Something has to shut the rear of a 16 mm air cylinder and stop its piston. Measure from the housing's rear face.

The opening is 17 mm in diameter down to a shoulder at 4.2 mm, then 16 mm. A 17 x 1 circlip holds the part in, with its inner face at 2.5 mm; everything behind that must stay free for the customer's spigot. Air enters through a 0.5 mm hole in the bore wall at 7.0 mm. The piston has to stop with its flat rear face at 8.3 mm, against a rubber ring 12 x 6.5 x 1.5 that this part carries. The piston has a recess there, 8 mm in diameter and 3.5 deep.

Seal with a 14 x 1 O-ring. The worst push is about 150 N rearward, at 180 cycles a minute. It comes out for service; 5,000 a year.

A stepped disc fits the stepped opening. The flange, 16.92 mm in diameter and 1.5 thick, sits between shoulder and circlip with 0.2 mm of room, so the clip always snaps in. It is thick enough to bridge the circlip's groove and rest on the wall beyond it.

The 15.92 mm body carries the O-ring in a 14.45 mm groove, which squeezes the 1 mm cord by about 22%. The body ends 4.3 mm from the cap's rear face, at 6.8 mm in the housing, so the air hole stays open.

From there the 1.5 mm rubber ring reaches exactly to the piston's stopping point. It buttons over a stud with a 6.5 mm neck and a 7.5 mm head; the head stands 0.8 mm proud and enters the piston's recess.

All of it is round, so it is turned from 6061-T6 bar and anodised.

The part in build123d (millimetres):

```python
"""Cap. Z = 0 is its rear face, 2.5 mm inside the housing's rear face; Z runs toward the piston."""

from math import cos, radians, sin, tan
from build123d import *

EDGE = 0.3  # edge break and lead-in
SMALL_EDGE = 0.15
BODY_L = 44.6
BORE = 16
RECESS_D, RECESS_USABLE = 17, 1.5  # 17 H9 register for the host
PIVOT_Z = 8
PIVOT_X = BODY_L - 3.9
CLIP_T = 1
CAP_X = RECESS_USABLE + CLIP_T
CAP_FLANGE_D, CAP_FLANGE_T, CAP_D = RECESS_D - 0.08, 1.5, BORE - 0.08  # the flange's land bridges the circlip groove
CAP_STUD_D, CAP_STUD_T = 7.5, 0.8  # the head that the closing bumper is buttoned over
CAP_GROOVE_D = 14.45
CAP_GROOVE_W = 1.4
CAP_GROOVE_AT = 2.2
OPEN_ANGLE, SHUT_ANGLE = 15, -5
HEEL_X = -2.9
HEEL_Z = 4.5
ROLLER_D = 4.6


def pin_x(angle):
    """Where the centre pin stands when each finger is that far out."""
    return PIVOT_X + PIVOT_Z * tan(radians(angle))


def on_finger(x, z, angle=OPEN_ANGLE):
    """A point of the upper finger, from the rear face and from the bore's axis."""
    a = radians(angle)
    return PIVOT_X + x * cos(a) - z * sin(a), PIVOT_Z + x * sin(a) + z * cos(a)


PIN_X = pin_x(OPEN_ANGLE)
STROKE = PIN_X - pin_x(SHUT_ANGLE)
ROLLER_X, ROLLER_Z = on_finger(HEEL_X, HEEL_Z)
OUTER_L = 13.7
HEAD_T = 5.5
MAGNET_T = 2.5
BUMPER_BORE = 6.5
BUMPER_T = 1.5
BUMPER_GAP = 0.08  # taken up by the play of pins and rollers at full opening
OUTER_X = ROLLER_X - ROLLER_D / 2 - OUTER_L
INNER_X = OUTER_X - BUMPER_GAP - BUMPER_T - MAGNET_T - HEAD_T
CAP_T = INNER_X - STROKE - BUMPER_T - CAP_X
BASE = (Align.CENTER, Align.CENTER, Align.MIN)
CORNER = (Align.MIN, Align.MIN)


def band(inner_d, outer_d, at, width):
    """The section of a ring groove round Z."""
    with BuildSketch(Plane.XZ) as section:
        with Locations((inner_d / 2, at)):
            Rectangle((outer_d - inner_d) / 2, width, align=CORNER)
    return section.sketch


# Shuts the bore; its stud carries the bumper that ends the closing stroke
with BuildPart() as cap:
    Cylinder(CAP_FLANGE_D / 2, CAP_FLANGE_T, align=BASE)
    chamfer(cap.edges().filter_by(GeomType.CIRCLE), SMALL_EDGE)
    Cylinder(CAP_D / 2, CAP_T, align=BASE)
    chamfer(cap.edges().sort_by(Axis.Z)[-1], EDGE)
    Cylinder(CAP_STUD_D / 2, CAP_T + BUMPER_T + CAP_STUD_T, align=BASE)
    chamfer(cap.edges().sort_by(Axis.Z)[-1], EDGE)
    revolve(band(BUMPER_BORE, BORE, CAP_T, BUMPER_T), Axis.Z, mode=Mode.SUBTRACT)
    revolve(band(CAP_GROOVE_D, BORE, CAP_GROOVE_AT, CAP_GROOVE_W), Axis.Z, mode=Mode.SUBTRACT)

result = cap.part
```
